An upright reel of saw wire is clamped on its turntable by a central bar and a nut. This part closes the reel's top and passes the nut's force to it.

- Datum: the reel's top face, 230 mm across, with a 140 mm bore whose edge is chamfered by 1.5 mm.
- The bar is 24 mm thick. Its M24 thread runs from 4 to 60 mm above datum. The nut is 32 mm high with a 44 mm flange.
- The reel is driven only by friction on the turntable. At the peak torque of 47.7 N m, a friction of 0.15 and a mean radius of 93 mm, the clamp must press with 3.4 kN.
- It turns with the reel at up to 3,000 rpm and must stay centred on it.
- It comes off by hand at each change of reel, and meets some coolant from the wire.
- 80 a year.

It is a turned disc of C45, 170 mm across, with a plug that enters the reel's bore.

The plug is there for balance. The cap weighs 3.2 kg and has a 25 mm hole, so on the 24 mm bar alone it could sit 0.5 mm off centre. At 3,000 rpm that would pull 3.2 x 314² x 0.0005 = 160 N round with it. The plug measures 139.9 mm, which holds it within 0.05 mm and the pull to 16 N. It is 10 mm deep, and its lower 6 mm taper to 136 mm so that it finds the bore.

The rim rests on the reel from the chamfer at 143 mm out to about 169 mm, some 6,400 mm². The 3.4 kN press on it with only 0.5 MPa.

The nut's seat is 15 mm above the reel, so the nut sits fully on the thread with 13 mm of bar showing. Toward the rim the crown slopes down to 8 mm. The cap is blackened.

The cap is lifted off by a pair of 30 mm knobs. It lies flat on the reel, and fingers find only its smooth edge, 7.5 mm high. Wet with coolant, at a friction of 0.1, its 31 N would ask two hands to press with some 160 N each. So the crown has two M8 threads, 12 mm deep and opposite each other on a 60 mm circle, and each knob lifts 16 N. These are screwed in to lift the cap and taken out before the reel turns. On this circle the threads still start in the flat of the crown, and the knobs clear the bar by 3 mm. They also stand 7 mm in the way of the nut's flange, so the nut can't reach its seat while a knob is left in.

The part in FreeCAD (millimetres):

```python
"""Reel cap."""

import FreeCAD as App
import Part
from FreeCAD import Vector

BAR_HOLE = 25
REEL_BORE = 140
BREAK = 0.5
KNOB_CIRCLE = 60  # so near the bar that a forgotten knob keeps the nut off its seat
KNOB_THREAD = [(8, 12), (6.8, 16)]  # M8 at its major diameter, and its core hole: diameter, depth


def turned(*profile):
    """A body of revolution about z through (diameter, z)."""
    points = [Vector(diameter / 2, 0, z) for diameter, z in profile]
    section = Part.Face(Part.makePolygon(points + points[:1]))
    return section.revolve(Vector(0, 0, 0), Vector(0, 0, 1), 360)


cap = turned(
    (BAR_HOLE, -10),
    (REEL_BORE - 4, -10),
    (REEL_BORE - 0.1, -4),
    (REEL_BORE - 0.1, 0),
    (170 - 2 * BREAK, 0),
    (170, BREAK),
    (170, 8),
    (70, 15),
    (BAR_HOLE, 15),
)

# Threads for the two lifting knobs
for side in (-1, 1):
    for diameter, depth in KNOB_THREAD:
        cap = cap.cut(Part.makeCylinder(diameter / 2, depth, Vector(side * KNOB_CIRCLE / 2, 0, 15), Vector(0, 0, -1)))

result = cap
Part.show(result)
```
